Two of these make up the inside of the level shaft that turns a toy's light ring; 200,000 a year. Measure y along the shaft from the toy's centre.
- Inner end: a gear's D-shaped bore, 4 mm with its flat 1.5 from the axis and facing z. Its floor is at y = 0.45. An angle sensor with the same D hole may sit between gear and y = 12.
- A live metal tube, 4.7 inside and 5.5 outside, covers y = 13.5 to 70. It is pushed on from the outer end and must be located and insulated from the gear.
- A fixed saddle, with its inner face at 13.65 and a 6.1 mm opening, takes end thrust.
- Outer end: the ring's wall has a 3.3 mm hole from 70.1 to 71.45. Beyond it, from 72.55 to 79.5, two jaws 2.84 apart in x drive the ring.
- Torque: 9 mN m each stalled, but 0.3 N m when a child forces the parked ring. That should give way softly.

The core insulates, transmits torque and should wind up before anything breaks. I mould it in nylon with 30 per cent glass, lying down, so the D flat and the head's flats all come free without slides.

The D spigot runs from y = 0.45 to a collar, 8.4 mm across and 1 mm thick. The tube stops on the collar, and the part of it outside the tube bears on the saddle. Only 2 mm beside the collar grips the tube, at 4.72 mm; the next 4 mm narrows to 4.6 mm and slides, which keeps the push-on force low.

From there a 3.2 mm bar runs about 50 mm to the head. It is the spring: at 0.3 N m its shear stress is 16 x 300 / (π x 3.2³) = 47 MPa. The head is 4.6 mm round, so that the tube passes over it, with flats 2.8 mm apart for the jaws.

The part in CadQuery (millimetres):

```python
"""Core."""

import math

import cadquery as cq

LEAD_IN = 0.4
SLEEVE_D = 5.5
SLEEVE_WALL = 0.4
SLEEVE_Y = 13.5
SPIGOT_D, SPIGOT_FLAT = 4, 1.5  # fits the D hole of a 12 mm rotary position sensor
CORE_COLLAR_D, CORE_COLLAR_T = 8.4, 1  # the sleeve stops on it, and it bears on the frame's saddle
CORE_PLUG_L, CORE_PLAY, CORE_LAND_L, CORE_PRESS = 6, 0.1, 2, 0.02  # the plug slides into the sleeve; only a short land at the collar grips
CORE_BAR_D = 3.2  # a torsion bar, which winds up when the parked ring is forced backward
TONGUE_T, TONGUE_Y, TONGUE_END = 2.8, 71.6, 79.5  # the head, whose two flats drive the ring
GEAR_HUB_WEB = 0.9
SLEEVE_BORE = SLEEVE_D - 2 * SLEEVE_WALL


def d_shape(plane):
    """The section of the core's spigot; its flat faces the plane's +y."""
    r = SPIGOT_D / 2
    half_flat = math.sqrt(r**2 - SPIGOT_FLAT**2)
    return plane.moveTo(-half_flat, SPIGOT_FLAT).threePointArc((0, -r), (half_flat, SPIGOT_FLAT)).close()


collar_y, land_end, plug_end = SLEEVE_Y - CORE_COLLAR_T, SLEEVE_Y + CORE_LAND_L, SLEEVE_Y + CORE_PLUG_L
collar, land, plug, bar = CORE_COLLAR_D / 2, (SLEEVE_BORE + CORE_PRESS) / 2, (SLEEVE_BORE - CORE_PLAY) / 2, CORE_BAR_D / 2

body = (
    cq.Workplane("XY")
    .polyline([(0, collar_y), (collar, collar_y), (collar, SLEEVE_Y - 0.2), (collar - LEAD_IN, SLEEVE_Y), (land, SLEEVE_Y), (land, land_end),
               (plug, land_end + 1), (plug, plug_end), (bar, plug_end + 1.5), (bar, TONGUE_Y), (plug, TONGUE_Y), (plug, TONGUE_END - LEAD_IN),
               (plug - LEAD_IN, TONGUE_END), (0, TONGUE_END)])
    .close()
    .revolve(360, (0, 0, 0), (0, 1, 0))
)

flat_x, flat_y = (TONGUE_T / 2 + collar) / 2, (TONGUE_Y + TONGUE_END) / 2
flats = (
    cq.Workplane("XY")
    .pushPoints([(flat_x, flat_y), (-flat_x, flat_y)])
    .rect(collar - TONGUE_T / 2, TONGUE_END - TONGUE_Y)
    .extrude(collar, both=True)
)

spigot = d_shape(cq.Workplane("XZ", origin=(0, collar_y, 0))).extrude(collar_y - GEAR_HUB_WEB / 2)

result = body.cut(flats).union(spigot).faces("<Y").edges().chamfer(0.3)
```
